This panel closes the front of a see-through desktop bin and holds its distance sensor. It leans outward by 5 degrees, and the shut lid, 80 mm wide, rests on its top edge at height 103. Measure from the middle of the foot, heights up the slope, in mm.

The sensor is a flat board against the inner face. Two 16 mm cans stand through the wall at (±13.5, 78.5). Four M2 screws sit at x = ±21.1, heights 69.8 and 87.2. Two rows of four solder tails stick out of the board towards the wall: 2.0 pitch at height 75.2, and 2.54 pitch at 70.1.

Side-wall tabs, 15 x 2.5 and leaning 5 degrees, enter at (±29.9, 27.5) and (±34.3, 78). Floor tabs of the same section enter at x = ±15, underside at 1.8. M3 screws at (±30.3, 87.2) and (±22.2, 7.7) clamp the box with 50 N each. We need 2,000 a year for indoor use.

The wall is a flat, transparent plate full of openings, which suits laser-cut acrylic, 2.5 mm thick. It widens from 62 mm at the foot to 80 mm at the top, so it meets the lid's full width and keeps about 2 mm of material outside the side-wall slots.

The cans get 16.5 mm holes, 0.25 mm clear all round. The board has to lie flat, so its solder tails need room. I cut one slot for each row, 8.4 x 3 mm and 10.6 x 3.2 mm, and not a single window. That keeps a 2 mm bar between them. The web between the upper slot and the can holes is only 1.3 mm; it carries no load of its own, as the board hangs on its four screws in 2.4 mm holes. The thinnest web, 1.2 mm, is between each lower tie hole and the floor's slot, and has to be tested at the 50 N.

The tab slots have 0.25 mm of play. The tie holes are 3.5 mm, since the screws run level through a leaning wall. Corners are rounded by 2 mm at the top and 1 mm at the foot.

The part in build123d (millimetres):

```python
"""Front wall."""

import math
from build123d import *

SHEET = 2.5  # set to each batch's measured thickness
LEAN = 5  # all four walls lean outward
FOOT = 62
WALL_H = 103
WALL_TOP_R, WALL_FOOT_R = 2, 1
SIDE_INSET = 2.3  # front and rear wall stand out beyond the side walls
TAB = 15
PLAY = 0.25
SIDE_TABS = (27.5, 78)
FLOOR_TAB_X, FLOOR_Z = 15, 2
M2_HOLE, TIE_HOLE, WINDOW_R = 2.4, 3.5, 0.5
UPPER_TIE, LOWER_TIE = (30.3, 87), (22.2, 7.8)  # x, z
SENSOR_H = 78.5  # on the front wall
SENSOR_SCREWS = (42.2, 17.4)
CAN_PITCH = 27
CAN_HOLE = 16.5
SENSOR_SOCKET_Y, SENSOR_HEADER_Y = -3.3, -8.4
SOCKET_SLOT, HEADER_SLOT = (8.4, 3), (10.6, 3.2)  # the front wall clears the solder tails
SIN, COS, TAN = (f(math.radians(LEAN)) for f in (math.sin, math.cos, math.tan))
EDGE_LEAN = math.degrees(math.atan(SIN))  # a panel's edge in its own plane


def outside(z):
    """From the bin's middle to the outer face of the front or rear wall, at height z."""
    return FOOT / 2 + z * TAN


def up_wall(z):
    """How far up the slope the middle of a wall's thickness reaches height z."""
    return (z - SHEET / 2 * SIN) / COS


def row(count, pitch, at=(0, 0)):
    return [(at[0] + (k - (count - 1) / 2) * pitch, at[1]) for k in range(count)]


def corners(width, height):
    return [(x * width / 2, y * height / 2) for y in (1, -1) for x in (-1, 1)]


def end_wall(corner_h):
    """What front and rear wall share: the outline up to its top corners, six slots and four tie holes."""
    top = FOOT / 2 + corner_h * SIN
    sill, lintel = (FLOOR_Z - SHEET * SIN) / COS, (FLOOR_Z + SHEET) / COS + PLAY
    with BuildSketch(mode=Mode.PRIVATE) as wall:
        Polygon((-FOOT / 2, 0), (FOOT / 2, 0), (top, corner_h), (-top, corner_h), align=None)
        fillet(wall.vertices().group_by(Axis.Y)[-1], WALL_TOP_R)
        fillet(wall.vertices().group_by(Axis.Y)[0], WALL_FOOT_R)
        for side in (-1, 1):
            for height in SIDE_TABS:
                x = outside(height * COS + SHEET / 2 * SIN) - SIDE_INSET - SHEET / 2 / COS
                with Locations((side * x, height)):
                    Rectangle(SHEET + PLAY, TAB + PLAY, rotation=-side * EDGE_LEAN, mode=Mode.SUBTRACT)
            with Locations((side * FLOOR_TAB_X, (sill + lintel) / 2)):
                Rectangle(TAB + PLAY, lintel - sill, mode=Mode.SUBTRACT)
            with Locations(*[(side * x, up_wall(z)) for x, z in (UPPER_TIE, LOWER_TIE)]):
                Circle(TIE_HOLE / 2, mode=Mode.SUBTRACT)
    return wall.sketch


with BuildPart() as wall:
    extrude(end_wall(WALL_H), amount=SHEET)
    with Locations((0, SENSOR_H, SHEET)):
        with Locations(*row(2, CAN_PITCH)):
            Hole(CAN_HOLE / 2)
        with Locations(*corners(*SENSOR_SCREWS)):
            Hole(M2_HOLE / 2)
    with BuildSketch():
        for slot, y in ((SOCKET_SLOT, SENSOR_SOCKET_Y), (HEADER_SLOT, SENSOR_HEADER_Y)):
            with Locations((0, SENSOR_H + y)):
                RectangleRounded(*slot, WINDOW_R)
    extrude(amount=SHEET, mode=Mode.SUBTRACT)

result = wall.part
```
